Seal the joint between a 10 kV porcelain bushing and the transformer cover it stands on.

Datum is the cover's top, on the bushing's axis. The cover has a 74 mm hole. The porcelain's 70 mm tail passes through it, and its flange has a flat underside from the tail out to 92 mm diameter. Three claws press the flange down until 4.5 mm is left between flange and cover. The claws' studs leave 111 mm diameter free.

Inside is mineral oil at up to 100 °C, between -29 and +35 kPa. Outside is weather down to -25 °C. A cable may pull 500 N sideways on the terminal, 214 mm above the cover. Nobody retightens the joint between repairs.

Each transformer has three of these joints, so we need 1,800 a year.

The joint must hold hot oil for years in a fixed 4.5 mm gap. I use nitrile rubber, which withstands mineral oil, die-cut as a flat ring from 6 mm sheet. The squeeze is (6 - 4.5) / 6 = 25%.

The ring is 71 mm inside and 94 mm outside. The 0.5 mm gap to the tail lets the porcelain centre it. Between the edge of the cover's hole and the end of the flange's flat, (92 - 74) / 2 = 9 mm of rubber is pressed between two flat faces. The tail can sit 2 mm off centre in its hole, and 7 mm is still left on the narrow side.

Squeezed rubber keeps its volume, so it must spread sideways. The studs are at least 6 mm outside the ring, even off centre, which leaves it room. Tightness under the 500 N cable pull still has to be tested.

The part in CadQuery (millimetres):

```python
"""HV foot gasket."""

import cadquery as cq

FOOT_SEAL = 6
HV_TAIL_D = 70
HV_FLANGE_D = 96

outer_d = HV_FLANGE_D - 2
inner_d = HV_TAIL_D + 1
height = FOOT_SEAL

result = (
    cq.Workplane("XY")
    .circle(outer_d / 2)
    .circle(inner_d / 2)
    .extrude(height)
)
```
